- Rear half of the visible body of a 1.5 m reception robot.
- Datum: the plane of the shoulders, where it meets the front half; heights from the floor.
- Half width at that plane: 188 mm at the foot, 184 at 600, 180 at 930, 173 at 1,125; the crown closes at 1,158. The foot ends at 285, inside the base.
- Shoulders: round roots, 106 mm across, turn at 1,050. Neck: 116 mm across.
- Brackets inside offer a flat plane, 162 mm behind the datum at height 468 and leaning forward 5.8°. Along it from there, M4 threads lie at 62 and 380 up: ±78 mm for the shell, ±55 mm for a hatch of 134 × 344 mm.
- Two 22 mm stop buttons at ±42 mm, 478 up, struck by fist; a backing plate is bonded behind them. A 16 mm reset button 30 mm lower.
- It comes off to the rear, once the base's rear shell, which surrounds its foot, is off. 100 a year. Tooling money is short.

A cover 873 mm tall at 100 a year can't pay for an injection mould, so it is vacuum-formed from 5 mm ABS sheet, trimmed by router and painted. The draw stretches the sheet to about 1.6 times its area, which leaves walls of about 3 mm on average. It doesn't thin evenly, so the first shell is measured at the flat, where brackets and buttons count on 3 mm. Forming asks for draft: the sides lean in by 2.6° behind the shoulder plane, the widest place, so the shell leaves its tool to the rear.

The back is cut to a flat at 5.8°. Buttons, hatch and brackets then all sit on one plane, and every hole there is drilled square to it.

A 104 × 281 mm opening under the hatch gives access without taking the shell off. It leaves 15 mm of overlap at each side.

The shoulder openings are 118 mm, 6 mm clear of the turning roots, and run out to the seam so that the shell can be drawn off past them. The neck opening is 119 mm. At the seam the edge stands back 0.2 mm, half of a 0.4 mm joint.

CAD program (build123d, mm):

```python
"""Column rear shell."""

import math
from functools import cache
from build123d import *

AXIS_X = 50  # neck and shoulders stand in this plane, where the column's shells part
SHOULDER_Z = 1050
COLUMN = [(255, -190, 236, 188, 3.5, 3.5), (345, -190, 236, 187, 3.5, 3.5), (420, -184, 228, 186, 3.5, 3.5), (600, -166, 209.6, 183.8, 3.5, 3.5), (780, -142, 191.3, 181.5, 3.5, 3.5),
          (930, -108, 176, 179.6, 3.6, 3.6), (1000, -90, 169, 178.7, 3.7, 3.8), (1060, -73, 165, 178, 3.8, 4), (1100, -55, 164, 177, 3.8, 4.2), (1125, -37, 163, 173, 3.6, 4.2),
          (1141, -15, 157, 163, 3.2, 3.8), (1151, 6, 138, 136, 2.8, 3), (1156, 23, 100, 75, 2.3, 2.3), (1158, 36, 64, 20, 2, 2)]
COLUMN_FOOT, COLUMN_DRAFT, CROWN_FROM = 285, 2.6, 1060
FACET_Z = 468
NECK_D = 116
ROOT_HOLE = 118
BACK_X, BACK_LEAN = 215, 5.8  # the flat on the column's back, at the height FACET_Z
SHELL = 3
SEAM = 0.4
CLEAR = {3: 3.4, 4: 4.5, 5: 5.5, 6: 6.6, 8: 9}  # ISO 273
SPINE_X = 105
PROFILE = 40
SPINE_TOP = 1110
SPINE_BACK = SPINE_X + PROFILE / 2
BACK_BRACKETS, BACK_HOLES, HATCH_HOLES = (62, 380), 156, 110  # up along the flat; across
HATCH_OPENING = (104, 280)
STOP_UP = 478
STOP_Y = 42
STOP_HOLE = 22.5
RESET_AT = (0, STOP_UP - 30)
RESET_HOLE = 16.27
CUT, KEEP = Mode.SUBTRACT, Mode.INTERSECT
FAR = 2000
X, Y, Z = Vector(1, 0, 0), Vector(0, 1, 0), Vector(0, 0, 1)


def tan(degrees):
    return math.tan(math.radians(degrees))


def block(x0=-FAR, x1=FAR, y0=-FAR, y1=FAR, z0=-FAR, z1=FAR):
    """A box between faces; those left out lie far away."""
    (x0, x1), (y0, y1), (z0, z1) = sorted((x0, x1)), sorted((y0, y1)), sorted((z0, z1))
    return Solid.make_box(x1 - x0, y1 - y0, z1 - z0, Plane((x0, y0, z0)))


def rod(d, start, way, length):
    return Solid.make_cylinder(d / 2, length, Plane(Vector(start), z_dir=Vector(way)))


def fair(rows):
    """A curve through the rows that never overshoots them, as a function from 0 to 1."""
    steps = [math.hypot(b[0] - a[0], max(abs(v - u) for u, v in zip(a[1:4], b[1:4]))) for a, b in zip(rows, rows[1:])]
    rates = [[(v - u) / h for u, v in zip(a, b)] for a, b, h in zip(rows, rows[1:], steps)]
    slopes = [rates[0], *([2 * p * q / (p + q) if p * q > 0 else 0 for p, q in zip(a, b)] for a, b in zip(rates, rates[1:])), rates[-1]]

    def row(part):
        s, k = part * sum(steps), 0
        while k < len(steps) - 1 and s > steps[k]:
            s, k = s - steps[k], k + 1
        t, h = s / steps[k], steps[k]
        return [(1 + 2 * t) * (1 - t) ** 2 * a + t * (1 - t) ** 2 * h * p + t * t * (3 - 2 * t) * b + t * t * (t - 1) * h * q
                for a, b, p, q in zip(rows[k], rows[k + 1], slopes[k], slopes[k + 1])]
    return row


def oval(row, mid, turn, draft=0):
    """A point of one row's outline, which is widest at x = mid and leans in from there by the draft, as the column's crown falls behind it."""
    z, front, rear, half, n_front, n_rear = row
    c, s = math.cos(turn), math.sin(turn)
    n = n_rear if c > 0 else n_front
    r = (abs(c) ** n + abs(s) ** n) ** (-1 / n)
    x = (rear - mid if c > 0 else mid - front) * r * c
    lean = tan(draft) * (math.hypot(x, 8) - 8)
    return Vector(mid + x, (half - lean * min(1, half / 100)) * r * s, z - lean * (c > 0) * max(0, (z - CROWN_FROM) / (COLUMN[-1][0] - CROWN_FROM)) ** 2)


def hull(rows, mid=0, wall=0, draft=0, rings=24, points=40):
    """The smooth solid through the rows; with a wall, the one that lies so far inside it."""
    row, wires = fair(rows), []
    for i in range(rings + 1):
        part, ring = i / rings, []
        for k in range(points):
            turn = 2 * math.pi * k / points
            round_way = oval(row(part), mid, turn + 0.02, draft) - oval(row(part), mid, turn - 0.02, draft)
            up_way = oval(row(part + 0.006), mid, turn, draft) - oval(row(part - 0.006), mid, turn, draft)
            ring.append(oval(row(part), mid, turn, draft) - round_way.cross(up_way).normalized() * wall)
        if i in (0, rings):
            level = sum(p.Z for p in ring) / points
            ring = [Vector(p.X, p.Y, level) for p in ring]
        wires.append(Wire([Edge.make_spline(ring, periodic=True, parameters=list(range(points + 1)))]))
    return Solid.make_loft(wires)


def holes(d, spots):
    """Round holes in the sketch that is being drawn."""
    return [Face(Wire.make_circle(d / 2, Plane((*spot, 0)))) for spot in spots]


@cache
def column_body(wall=0):
    return hull(COLUMN, AXIS_X, wall, COLUMN_DRAFT, rings=72, points=48)


def back_facet(wall=0):
    return block(-400, 400, -400, 900, -wall, 100).moved(BACK_AT)


BACK_AT = Pos(BACK_X, 0, FACET_Z) * Rot(0, -BACK_LEAN, 0) * Location(Plane((0, 0, 0), x_dir=Y, z_dir=X))


def point(frame, *at):
    return (frame * Pos(*at)).position


def way_in(frame, way):
    return point(frame, *way) - frame.position


NECK_HOLE = NECK_D + 3


def column_openings(flat):
    """A shell's halves of the shoulder holes run out square to the flat on which it lies to be trimmed."""
    with BuildPart() as shoulders:
        with BuildSketch(Plane((AXIS_X, 0, SHOULDER_Z), x_dir=way_in(flat, -Z), z_dir=Y)):
            Circle(ROOT_HOLE / 2)
            Rectangle(20, ROOT_HOLE, align=(Align.MIN, Align.CENTER))
        extrude(amount=300, both=True)
    return [shoulders.part, rod(NECK_HOLE, (AXIS_X, 0, SPINE_TOP), Z, 100)]


BACK_SCREWS = [(k * BACK_HOLES / 2, up) for up in BACK_BRACKETS for k in (-1, 1)]
HATCH_SCREWS = [(k * HATCH_HOLES / 2, up) for up in BACK_BRACKETS for k in (-1, 1)]
HATCH_UP = sum(BACK_BRACKETS) / 2
STOPS = [(-STOP_Y, STOP_UP), (STOP_Y, STOP_UP)]

with BuildPart() as room:
    add(column_body(SHELL))
    add(back_facet(SHELL), mode=CUT)
with BuildPart() as shell:
    add(column_body())
    add(block(x0=AXIS_X + SEAM / 2, z0=COLUMN_FOOT), mode=KEEP)
    add(back_facet(), mode=CUT)
    add(room.part, mode=CUT)
    add(column_openings(BACK_AT), mode=CUT)
    with BuildSketch(Plane(BACK_AT)):
        add(holes(CLEAR[4], BACK_SCREWS + HATCH_SCREWS) + holes(STOP_HOLE, STOPS) + holes(RESET_HOLE, [RESET_AT]))
    extrude(amount=10, both=True, mode=CUT)
    with BuildSketch(Plane.YZ.offset(SPINE_BACK)):
        with Locations((0, point(BACK_AT, 0, HATCH_UP, 0).Z)):
            RectangleRounded(*HATCH_OPENING, 8)
    extrude(amount=150, mode=CUT)

result = shell.part
```
